When a flooding pool cleaner is put in the water, air trapped under its left shoulder has to escape through a slot, 10.6 x 4.6 mm at the outer skin, yet no water may be drawn in there once the pump runs. The valve lies on the outside of the shell, which falls rearward at 31.2° and is crowned across at a radius of 1,400 mm; the slot's centre is 83 mm left of the middle, seen from the front, and two upright 3.1 mm holes stand 11 mm to either side of it, each 6 mm deep. It lives in chlorinated water and sun, must go on without tools or glue, and 30,000 are needed a year.

A soft flap over the slot does both jobs: rising air lifts its edge, and suction presses it down. Silicone stays supple in sun and chlorine, and it can be pressed in one piece with its fasteners.

Seen from above, the flap is 33.6 x 10.6 mm; it is 1.8 mm thick. Across the slot it overlaps by 3 mm on each side, and those long edges are free to lift. Its underside copies the slope and crown of the shell, so it lies flat without being pulled. Because the crown falls to the left here, the piece is handed.

Two 3 mm studs stand upright, in line with the holes rather than square to the slope. Each has a 4.4 mm barb that opens out below the 6 mm hole, and a thin tail that is pulled from inside until the barb snaps through. The barbs are soft enough to strip from the mould.

The model, in OpenSCAD:

```openscad
// Left air valve, where it lies on the cleaner: x = 0 is the middle, -x is left as seen from the front, y runs rearward and z up.
// The slot's centre is at x = -83, y = 102. The piece is drawn on the right and mirrored at the end.

$fn = 96;

ROOF_Y = 29;
ROOF_Z = 168.5;
TAIL_SLOPE = 31.2;
TAIL_CROWN = 1400;
VALVE_X = 83;
VALVE_Y = 102;
VALVE_L = 34;
VALVE_W = 11;
VALVE_T = 1.8;
VALVE_STUDS = [-11, 11];
// pull-through studs of the soft pieces; the tail is this much longer than the hole
STUD_D = 3;
STUD_HEAD = 4.4;
STUD_TAIL = 7;

// A rounded oblong prism that narrows by its draft as it rises.
module drafted(half_u, half_v, radius, height, draft) {
    hull()
        for (i = [-1, 1], j = [-1, 1])
            translate([i * (half_u - radius), j * (half_v - radius), 0])
                cylinder(h = height, r1 = radius, r2 = radius - height * tan(draft));
}

// All that lies under the crowned tail.
module tail(inset) {
    half = 200;
    r = TAIL_CROWN - inset;
    reach = asin(half / r);
    steps = 200;
    crown = [for (k = [0 : steps])
        let (a = reach * (1 - 2 * k / steps))
        [r * sin(a), r * cos(a) - TAIL_CROWN]];
    translate([0, ROOF_Y, ROOF_Z])
        rotate([90 - TAIL_SLOPE, 0, 0])
            linear_extrude(height = 600, center = true)
                polygon(concat(crown, [[-half, -300], [half, -300]]));
}

function tail_z(x, y) =
    ROOF_Z - (y - ROOF_Y) * tan(TAIL_SLOPE) - x * x / (2 * TAIL_CROWN * cos(TAIL_SLOPE));

// A soft stud that hangs from z = 0; its barb begins length below it.
// Its tail leads through a wall that thick, to be pulled from behind.
module stud(length, through) {
    tail_d = STUD_D - 0.8;
    tail_l = through + STUD_TAIL;
    rotate_extrude()
        polygon([
            [0, 0],
            [0, -length - 3 - tail_l],
            [tail_d / 2 - tail_l * tan(0.6), -length - 3 - tail_l],
            [tail_d / 2, -length - 3],
            [STUD_HEAD / 2, -length],
            [STUD_D / 2, -length],
            [STUD_D / 2, 0]
        ]);
}

// The right air valve: lets the air out as the robot sinks, and shuts under suction.
module valve() {
    difference() {
        intersection() {
            translate([VALVE_X, VALVE_Y, 100])
                drafted(VALVE_L / 2, VALVE_W / 2, 5, 35, 0.5);
            tail(-VALVE_T);
        }
        tail(0);
    }
    intersection() {
        for (u = VALVE_STUDS)
            translate([VALVE_X + u, VALVE_Y, tail_z(VALVE_X + u, VALVE_Y) + 1])
                stud(7, 6);
        tail(-VALVE_T / 2);
    }
}

mirror([1, 0, 0]) valve();
```
